A vacuum lifter's head carries a frame that slews below it. Limit switches stop it first; if it creeps past them, this part must end the slew in both directions through two rubber buffers.

Datum: the slew axis and the underside of the head's floor plate.
- The floor plate is 20 mm thick, with two 9 mm holes at radii 198 and 218 mm on one radial line.
- The buffers are 20 mm across and 15 mm thick, with M6 studs 9 mm long, one facing each way.
- The block that they meet turns with the frame. It is 20 mm thick, spans radii 190 to 214 mm and heights 6 to 52 mm below the floor plate, and stands opposite the stop at mid travel.
- The buffers must meet it between 167° and 173° from mid travel.
- Keep outside the slewing ring, radius 185 mm, and above the frame's ear, 52 mm down.
- Load: 550 N m of drive torque, which is 2.7 kN at radius 202 mm, either way; no impact at full speed.
- Indoors, oil mist. 60 a year.

The stop has to hang from two screws and take a sideways push in either direction. A single 20 mm S235 plate, laser cut and standing on edge along the radius, does that without welding to the floor plate.

One M6 hole tapped through at radius 202 mm, 28 mm down, takes both buffers. Their 9 mm studs meet with 2 mm to spare. Half the plate, a buffer and half the block make 35 mm, or 10° at that radius, so contact comes at 170°.

The plate starts at radius 190 mm, 5 mm clear of the ring. It is 44 mm deep, which backs the whole buffer and clears the ear by 8 mm.

Two M8 threads, 17 mm deep, enter the upper edge. The push tips the plate about its 10 mm half-thickness: 2.7 × 28/10 = 7.6 kN, shared by the two screws. The outer end tapers to 6 mm at radius 276 mm.

The part in FreeCAD (millimetres):

```python
"""Slew stop, drawn in side view: x is the radius from the slew axis, y the height (0 at the underside of the floor plate, negative below it) and z the thickness."""

import FreeCAD as App
import Part
from FreeCAD import Vector

THICK = 20
STOP_OUTLINE = [(190, 0), (190, -44), (212, -44), (276, -6), (276, 0)]
BUFFER_AT = (202, -28)
STOP_SCREW_R = (198, 218)
STOP_TAPPED = 17
DOWN = Vector(0, -1, 0)


def outline(points):
    """A polygon."""
    corners = [Vector(x, y, 0) for x, y in points]
    return Part.Face(Part.makePolygon(corners + corners[:1]))


stop = outline(STOP_OUTLINE).extrude(Vector(0, 0, THICK))

holes = [Part.makeCylinder(6 / 2, THICK, Vector(*BUFFER_AT, 0))]  # tapped M6 for a buffer on each side
for r in STOP_SCREW_R:
    top = Vector(r, 0, THICK / 2)
    holes.append(Part.makeCylinder(8 / 2, STOP_TAPPED, top, DOWN))  # tapped M8
    holes.append(Part.makeCylinder(6.8 / 2, STOP_TAPPED + 4, top, DOWN))

for hole in holes:
    stop = stop.cut(hole)

result = stop.removeSplitter()
Part.show(result)
```
